- Part: the seat for a motor's rear ball bearing, inside an aluminium A356 bracket.
- Datum: front mouth of the bracket's bore, z inward.
- Bracket: bore 66.00 mm, 21 mm deep, with a floor at the end.
- Bearing: 62 mm outside, 17 mm wide, z 1.5 to 18.5. Its outer ring must slide along the seat, so the seat has to end within H7 (62.000 to 62.030) once fitted.
- A wave spring, 61 mm outside, works between the bearing and the floor.
- Load: 1870 N radial from the bearing.
- Temperature: up to 85 °C, where the seat must still be tight in the bracket and not open away from the ring.
- 20,000 a year.

The seat has to grow with the bearing's ring, so it is steel: S355, turned from tube. A356 grows about 9.5e-6 per kelvin more than steel, which opens the bracket by 0.04 mm on 66 mm at 85 °C. The outside is therefore 66.09 mm, shrunk in 0.09 mm tight, and about 0.05 mm of grip is left when hot.

Shrinking closes the bore by about 0.05 mm. It is turned to 62.07 mm, so that it ends near 62.02 mm, inside H7, and the ring can slide.

When hot, the seat does open away from the ring. The grip falls by 0.04 of its 0.09 mm, so the bore springs back by 0.05 x 0.04 / 0.09 = 0.02 mm, and the play on a 62.00 mm ring grows from 0.02 to 0.04 mm. That is half of what a bare aluminium bore would open, but the need is missed by 0.02 mm. No other bore size cures this, as any liner that aluminium grips springs back when the aluminium grows, and the bracket's bore leaves no room for a thicker wall. Nor does Invar: it grows 62 x 65 x 10.5e-6 = 0.042 mm less than the ring, but the aluminium lets go of it by 66 x 65 x 20e-6 = 0.086 mm, and its bore springs back by 0.086 x 0.05 / 0.09 = 0.048 mm or more. So no liner that fits this aluminium bracket meets the need, and the lead engineer has to choose between two ways.

The first is to keep the steel liner, as modelled here, and accept the miss: about 0.04 mm of play when hot, and 0.05 mm from a bore at the top of H7. For comparison, G7, a usual looser fit for a ring that has to slide, allows 0.04 mm when cold. With more play the ring can creep round and wear the seat sooner.

The second is to change the bracket to cast iron, bored to 62.010 to 62.030 mm for the ring itself, with no liner. Cast iron grows about 1e-6 per kelvin less than steel, so at 85 °C that bore closes on the ring by 62 x 65 x 1e-6 = 0.004 mm. It doesn't open, and a 62.00 mm ring keeps at least 0.006 mm of play to slide. The bracket then weighs some 2.7 times as much, and its fit in the motor's aluminium frame must be worked out anew: at 85 °C its 166 mm spigot, which centres the rotor's rear end, sits 166 x 65 x 12e-6 = 0.13 mm looser there. For that reason the steel liner is the one proposed.

The wall is 2 mm. The length of 21 mm fills the bracket's bore, so bearing and spring both run on steel. A 0.5 mm chamfer inside the mouth leads the bearing in, and one outside the far end leads the liner into the bracket.

The model, in build123d:

```python
"""Rear liner."""

from build123d import *

LEAD_IN = 0.5
REAR_OD = 62
SEAT_PLAY = 0.02
SLEEVE_T = 2
SLEEVE_GRIP = 0.09
REAR_SLEEVE_L = 21
SLEEVE_CLOSURE = 0.05  # a liner's bore closes by this much as it is shrunk in, and is turned so much larger


def outline(points, plane=Plane.XY):
    """A face through (u, v) corners; a third number rounds that corner."""
    with BuildSketch(plane) as s:
        Polygon(*[p[:2] for p in points], align=None)
        for u, v, r in (p for p in points if len(p) > 2):
            fillet(s.vertices().sort_by_distance((u, v, 0))[0], r)
    return s.sketch


def profile(points):
    """A half section through (radius, z) corners, to revolve about z."""
    return outline(points, Plane.XZ)


def liner_radii(bearing):
    return (bearing + SEAT_PLAY + SLEEVE_CLOSURE) / 2, (bearing + SLEEVE_GRIP) / 2 + SLEEVE_T


bearing = REAR_OD
length = REAR_SLEEVE_L

inner, outer = liner_radii(bearing)
with BuildPart() as p:
    revolve(profile([(inner + LEAD_IN, 0), (outer, 0), (outer, length - LEAD_IN), (outer - LEAD_IN, length), (inner, length), (inner, LEAD_IN)]), Axis.Z)

result = p.part
```
